- Braces two parallel cheeks of a drilling rig's arm so that they don't lean sideways when the drill feed is rolled onto its side.
- The cheeks are 20 mm thick with inner faces 150 mm apart.
- Datum: a cylinder pin that crosses both cheeks. Their lower front edge slopes from 112 mm ahead and 25 mm below it to 20 mm ahead and 125 mm below it.
- The cylinder's eye, 72 mm in diameter, turns on that pin between the cheeks and must stay free.
- Side load: 5 kN, from 500 kg of feed, cradle and drill.
- Welded steel surroundings, wet and gritty. 60 a year.

A plate welded between the cheeks near their sloping edge turns two separate plates into a frame, and it stays out of the cylinder's way. Set along that slope and about 14 mm in from it, it leaves about 38 mm to the cylinder's eye.

It is a plain S355 rectangle, 150 × 85 mm and 12 mm thick, cut by laser. The 150 mm fills the gap exactly, so both ends can be welded to the cheeks. The 85 mm gives each cheek a useful length of weld.

Passed straight across from one cheek to the other, the 5 kN side load makes only 5 kN / (12 × 85 mm) = 5 MPa. Keeping the cheeks upright also bends the web edgewise, and that is the harder load. Each cheek takes 2.5 kN at the feed's pin, about 280 mm from the cheek's welded foot. If the web alone held that moment, 2.5 kN × 280 mm = 700 Nm, it would see 700 Nm / (12 × 85² / 6 mm³) = 48 MPa, a seventh of the 355 MPa at which S355 yields. It needs no holes or bends.

CAD program (CadQuery, mm):

```python
"""Arm web, drawn flat. The origin lies midway between the cheeks, 112 mm ahead of the cylinder pin and level with it.
x runs to the rear and 50 degrees down, y from cheek to cheek, and z through the thickness toward the pin's side."""

import cadquery as cq

ARM_HALF = 95
ARM_T = 20

result = cq.Workplane("XY").box(85, 2 * (ARM_HALF - ARM_T), 12, centered=(False, True, False))
```
